Three parallel beams carry the slats of a welding table. Halfway along their span a cross member must tie them together, so that a load on one is shared by the others.

- Beams at 0 and ±600 from the member's mid-length.
- Each beam is a hat section of 5 mm steel, open below: 60 wide over its upright sides, which run to 40 below its top and then flare out at 45° into lips. The lips' tips are 61 below the top and 91 apart overall.
- The beams' bending moment peaks here, so they may not be cut.
- Levelling studs inside the beams, 50 mm to each side of the member's centre line, are turned from below. The member may reach 40 mm to each side of that line.
- Length up to 1,500.
- Load: up to 2 kN, from a 200 kg weight over one beam.

Since the beams must stay whole, the cross member gives way. It is a 60 x 60 x 4 tube in S235, 1,400 long, with milled slots through which the beams slide. At 30 to each side of its centre line it leaves the studs free.

Each beam needs a pair of slots that follow its side, bend and lip. They are 6 wide for 5 mm sheet, which leaves room to slide three beams through and is narrow enough to weld shut. They run from the tube's top to about 3 below its centre, so the lower part stays whole from end to end.

The slots are the weak point. The upper half of the tube carries force past a beam only through the welds along them. Outside the beams those welds must be complete. Inside a beam a torch reaches the tube's sides from below, but not its top wall, so there the welds on the sides must be complete and as thick as the wall. That is enough: if the tube took the whole 2 kN from the middle beam to the outer two, its moment would be 1 kN x 600 mm = 0.6 kNm. Without the top wall its section modulus is about 5,000 mm³, which gives 120 MPa, against a yield of 235. The ends stay open.

The part in build123d (millimetres):

```python
"""Middle tube. Its top is +y. The beams pass uncut through its slots and are welded along them."""

from math import radians, sin
from build123d import *

TUBE_HOLE = 13
TUBE = 60
TUBE_RADIUS = 8
WALL = 4
SHEET = 5
WELD_PLAY = 1
BEAM_PITCH = 600
BEAM_WIDTH = 60
BEAM_DEPTH = 40
BEND_RADIUS, LIP, LIP_ANGLE = 5, 20, 45
CROSS_DROP = 60
MIDDLE_LENGTH = 1400
SLOT_Z = CROSS_DROP - WELD_PLAY / 2 / sin(radians(LIP_ANGLE))  # the middle tube hangs on the beams' lips
BEAM_YS = (-BEAM_PITCH, 0, BEAM_PITCH)


def beam_line():
    """Middle line of half the hat section, from its top outward: top, corner, side, flare, lip."""
    mid_radius = BEND_RADIUS + SHEET / 2
    with BuildLine() as half:
        top = Line((0, -SHEET / 2), (BEAM_WIDTH / 2 - SHEET - BEND_RADIUS, -SHEET / 2))
        corner = JernArc(top @ 1, top % 1, mid_radius, -90)
        side = Line(corner @ 1, ((corner @ 1).X, -BEAM_DEPTH))
        flare = JernArc(side @ 1, side % 1, mid_radius, LIP_ANGLE)
        Line(flare @ 1, flare @ 1 + (flare % 1) * LIP)
    return half.wire()


def square_tube(size, length, holes=()):
    """A length of hollow section standing on z = 0, cross-drilled along y where holes are given. This tube has none."""
    with BuildPart() as tube:
        with BuildSketch():
            RectangleRounded(size, size, TUBE_RADIUS)
            offset(amount=-WALL, mode=Mode.SUBTRACT)
        extrude(amount=length)
        for z in holes:
            with Locations(Plane.XZ * Pos(0, z)):
                Cylinder(TUBE_HOLE / 2, size, mode=Mode.SUBTRACT)
    return tube.part


with BuildSketch() as slots:
    SlotArc(Wire(beam_line().edges().sort_by(Axis.Y)[:3]), SHEET + WELD_PLAY)
    mirror(about=Plane.YZ)
with BuildPart() as tube:
    add(square_tube(TUBE, MIDDLE_LENGTH))
    with BuildSketch(Plane.ZY):
        with Locations([(MIDDLE_LENGTH / 2 + y, SLOT_Z) for y in BEAM_YS]):
            add(slots.sketch)
    extrude(amount=TUBE, both=True, mode=Mode.SUBTRACT)

result = tube.part
```
